The legs and battery cradle of a small teaching drone are made of thin plastic tube, 6 mm outside with a 0.3 mm wall. This part joins two tubes at a right angle.

Each tube ends 3.3 mm from the point where the two axes meet. Pupils push the joint together by hand, without glue, and pull it apart to replace a crushed tube. Under a leg the part also stands on the floor, so nothing may stick out beyond the tubes' own outline. In a bad landing the craft's whole weight of 2 N can come down through one upright. There are 14 in a craft, 42,000 a year, so the price of each matters.

At 42,000 a year this is a moulding, in ABS, parted in the plane of the bend. A solid 6 mm bar would cool slowly and sink, so the section is a cross of two ribs 1.3 mm thick.

Each end has a shank 8.8 mm long that goes into the tube. It measures 5.6 mm over the ribs in a 5.4 mm bore. Four ribs push the thin tube slightly out of round, which grips it without needing a close fit all round. The tips are rounded by 1.2 mm to start the tube by hand.

In the bend the ribs grow to 6 mm, flush with the tube, and the step stops its end. The step is 0.2 mm high, since the shank already spreads the tube to 5.6 mm at the ribs. Four ribs 1.3 mm wide thus give 1.04 mm² of contact, so 2 N presses with 1.9 MPa, still little for either plastic.

The model, in build123d:

```python
"""Elbow. Shanks along +x and +z; the origin is where their axes meet."""

import math
from build123d import *

UP = (Align.CENTER, Align.CENTER, Align.MIN)
BLEND_R = 0.4
GRID = 8  # hole pitch of the kit
TUBE_D, TUBE_WALL = 6, 0.3
SHORT_TUBE = 25.4
SHANK_D = TUBE_D - 2 * TUBE_WALL + 0.2  # over the ribs, which push the thin tube out of round
RIB_T, SHANK_TIP = 1.3, 1.2
LEG_SPAN = 4 * GRID
ELBOW_R, ELBOW_SHANK = (LEG_SPAN - SHORT_TUBE) / 2, 8.8


def rib_cross():
    with BuildSketch() as cross:
        Rectangle(2 * TUBE_D, RIB_T)
        Rectangle(RIB_T, 2 * TUBE_D)
        fillet([v for v in cross.vertices() if math.hypot(v.X, v.Y) < RIB_T], BLEND_R)
        Circle(TUBE_D / 2, mode=Mode.INTERSECT)
    return cross.sketch


def ribbed_shank(length):
    """Four ribs that grip the bore of a tube, with a rounded lead-in."""
    with BuildPart() as shank:
        Cylinder(SHANK_D / 2, length, align=UP)
        fillet(shank.edges().sort_by(Axis.Z)[-1], SHANK_TIP)
        extrude(rib_cross(), length, dir=(0, 0, 1), mode=Mode.INTERSECT)
    return shank.part


with BuildPart() as elbow:
    revolve(Pos(0, 0, ELBOW_R) * rib_cross(), Axis((ELBOW_R, 0, ELBOW_R), (0, -1, 0)), 90)
    with Locations(Pos(0, 0, ELBOW_R), Pos(ELBOW_R, 0, 0) * Rot(0, 90, 0)):
        add(ribbed_shank(ELBOW_SHANK))

result = elbow.part
```
